Four of these hold the whole aluminium frame of a servo motor together, so 12,000 are used a year. Each has its seat at the bottom of a pocket 13 mm wide and 8 mm deep, and nothing may stand out of it. From that seat it runs through 220 mm of frame, in passages 6.6 mm wide or more, to a blind M6 thread, 12 mm deep, in cast aluminium. A countersink 8 mm wide at the mouth takes the first 1 mm of that thread. It must clamp with about 4.2 kN when cold. In use the frame warms by 95 K, and aluminium grows by 12 millionths a kelvin more than steel. Coolant can reach the passage.

At 12,000 a year the screw is cold headed from 23MnB4 wire, thread rolled, tempered to class 8.8 and zinc plated against the coolant.

It is 230 mm long under the head. That puts 10 mm in the hole, of which 9 mm is in the aluminium thread, 1.5 diameters, and stops 2 mm short of the thread's end.

Heat decides the shank. The frame outgrows the screw by 12e-6 x 220 x 95 = 0.25 mm. A 5.35 mm shank gives 21 kN per mm, so the load rises by at most 5.3 kN, to 9.5 kN or 470 MPa in the thread. Yield is 640 MPa. A full 6 mm shank would be a quarter stiffer and load the thread more. The 5.35 mm is also the blank size for rolling M6, so shank and thread start from one diameter.

The head is 12 mm wide and 5 high, so it lies 3 mm deep in its pocket. A 5 mm hexagon socket is driven from the end.

The part in FreeCAD (millimetres):

```python
"""Tie screw."""

import math

import FreeCAD as App
import Part
from FreeCAD import Vector

LEAD_IN = 0.5
TIE_L = 230
TIE_SHANK = 5.35
TIE_THREAD_L = 16
TIE_HEAD_D = 12
TIE_HEAD_H = 5
TIE_KEY = 5
TIE_KEY_DEPTH = 3


def half_section(points):
    """Half section of a round piece, from (diameter, z)."""
    corners = [Vector(d / 2, 0, z) for d, z in points]
    return Part.Face(Part.makePolygon(corners + corners[:1]))


def tie_screw_head():
    """(diameter, z) from the bearing face up."""
    return [(TIE_HEAD_D, 0), (TIE_HEAD_D, TIE_HEAD_H - LEAD_IN), (TIE_HEAD_D - 2 * LEAD_IN, TIE_HEAD_H), (0, TIE_HEAD_H)]


run_out = TIE_THREAD_L - TIE_L
section = half_section([(0, -TIE_L), (6, -TIE_L), (6, run_out), (TIE_SHANK, run_out), (TIE_SHANK, 0), *tie_screw_head()])
screw = section.revolve(Vector(0, 0, 0), Vector(0, 0, 1), 360)

key_r = TIE_KEY / 2 / math.cos(math.pi / 6)
corners = [Vector(key_r * math.cos(i * math.pi / 3), key_r * math.sin(i * math.pi / 3), TIE_HEAD_H) for i in range(6)]
key = Part.Face(Part.makePolygon(corners + corners[:1])).extrude(Vector(0, 0, -TIE_KEY_DEPTH))

result = screw.cut(key)
Part.show(result)
```
